- Purpose: the service side of an oven cabinet, with two hinged doors, the mains entry and switches.
- Datum: the panel's middle, right positive from outside; heights from the floor.
- Edges: corner skins at ±885, deck underside at 816, skirt 20 above the floor.
- Doors: 614 × 534 centred at 435, and 734 × 534 centred at −375, both at height 440. Hinges take M4 screws at ±761, heights 240, 260, 620 and 640.
- Mains isolator at 795, height 520: body 49 square, four M4 screws on a 62 square.
- M32 cable gland at 795, height 340.
- Two 22 mm push buttons at 102, heights 738 and 660; their nuts need 15 of radius behind.
- A frame post stands behind the panel from 35 to 85.
- Painted, indoors; 25 a year.

All the openings lie in one plane, so a single laser-cut sheet places them together and the doors hang true to each other. It is DC01, 2 thick and 1,770 long, with the lower edge folded in by 20 as a stiff, blunt skirt.

The door openings are 620 × 540 and 740 × 540, which leaves a gap of 3 round each door. A strip 130 wide remains between them, backed by the frame post.

Sheet this thin holds fewer than three turns of an M4 thread. The eight hinge screws and four isolator screws therefore get 5.4 holes for pressed-in nuts.

The isolator's cut-out is 50 square, the gland's hole 32.5 and the button holes 22.5. At 102, the button nuts clear the post by 2, and 11.7 of sheet remains beside the door opening.

The isolator sits at a height of 700, not at the brief's 520: EN 60204-1 asks for its handle to be at least 600 above the floor, which 520 would miss by 80. At 600 its front plate, 76 square, would lie over the upper hinge's leaf; at 700 it clears the leaf by 12. The wiring's designer is asked to lengthen the isolator's supply cores by 180, and to turn its outgoing cores within the 41 between its body and the frame's top rail.

CAD program (FreeCAD, mm):

```python
"""Far panel."""

import math

import FreeCAD as App
import Part
from FreeCAD import Vector

SIDES = (-1, 1)


def corners(length, width):
    return [(a * length / 2, b * width / 2) for a in SIDES for b in SIDES]


CLINCH_HOLE = {4: 5.4, 5: 6.4}
CAB_L = 1870
CAB_H = 800
CORNER_R = 50
FLOOR_GAP = 20  # the skirt hides the castors
SKIN = 2
DECK_T = 4
HEM = 20
TOP = FLOOR_GAP + CAB_H
UNDER = TOP - DECK_T
MID_X = CAB_L / 2
SIDE_L = CAB_L - 2 * CORNER_R
HATCHES = [(500, 620, -1), (1310, 740, 1)]  # middle, width, side of the hinges
HATCH_Z = 440
HATCH_H = 540
HINGE_DZ = 190
HINGE_SCREWS = [(16, -10), (16, 10)]  # in the panel
SWITCH_CUT = 50
SWITCH_PITCH = 62
ISOLATOR_AT, GLAND_AT, GLAND_D = (140, 700), (140, 340), 32  # the isolator's handle at least 600 up, and its plate clear of the hinge
SIDE_STOP_AT = (833, 738)
RESET_AT = (833, 660)
BUTTON_D = 22


def drill(d, places):
    """Cutters for round holes through the skin."""
    return [Part.makeCylinder(d / 2, SKIN, Vector(x, y, -SKIN)) for x, y in places]


def rounded(x, y, length, width, radius):
    """A cutter through the skin: a rectangle with round corners, centred on x, y."""
    box = Part.makeBox(length, width, SKIN, Vector(x - length / 2, y - width / 2, -SKIN))
    return box.makeFillet(radius, [e for e in box.Edges if e.BoundBox.ZLength > SKIN / 2])


def skin(length):
    """A panel with its outside on z = 0, y up from the floor, and its lower edge folded in."""
    inner_r = SKIN
    outer_r = inner_r + SKIN
    bend_y = FLOOR_GAP + outer_r
    bend_z = -outer_r

    def point(y, z):
        return Vector(-length / 2, y, z)

    def line(a, b):
        return Part.LineSegment(a, b).toShape()

    def bend(radius):
        d = radius * math.sqrt(0.5)
        return Part.Arc(
            point(bend_y, bend_z + radius),
            point(bend_y - d, bend_z + d),
            point(bend_y - radius, bend_z),
        ).toShape()

    section = Part.Wire([
        line(point(UNDER, 0), point(bend_y, 0)),
        bend(outer_r),
        line(point(FLOOR_GAP, bend_z), point(FLOOR_GAP, -HEM)),
        line(point(FLOOR_GAP, -HEM), point(FLOOR_GAP + SKIN, -HEM)),
        line(point(FLOOR_GAP + SKIN, -HEM), point(FLOOR_GAP + SKIN, bend_z)),
        bend(inner_r),
        line(point(bend_y, -SKIN), point(UNDER, -SKIN)),
        line(point(UNDER, -SKIN), point(UNDER, 0)),
    ])
    return Part.Face(section).extrude(Vector(length, 0, 0))


def switch_cutout(x, y):
    holes = drill(CLINCH_HOLE[4], [(x + a, y + b) for a, b in corners(SWITCH_PITCH, SWITCH_PITCH)])
    return [rounded(x, y, SWITCH_CUT, SWITCH_CUT, 2)] + holes


cutters = []
for x, width, side in HATCHES:
    cutters.append(rounded(MID_X - x, HATCH_Z, width, HATCH_H, 3))
    cutters += drill(CLINCH_HOLE[4], [(MID_X - x - side * (width / 2 + a), HATCH_Z + s * HINGE_DZ + b) for s in SIDES for a, b in HINGE_SCREWS])
cutters += switch_cutout(MID_X - ISOLATOR_AT[0], ISOLATOR_AT[1])
cutters += drill(BUTTON_D + 0.5, [(MID_X - x, z) for x, z in (SIDE_STOP_AT, RESET_AT)])
cutters += drill(GLAND_D + 0.5, [(MID_X - GLAND_AT[0], GLAND_AT[1])])

result = skin(SIDE_L).cut(cutters)
Part.show(result)
```
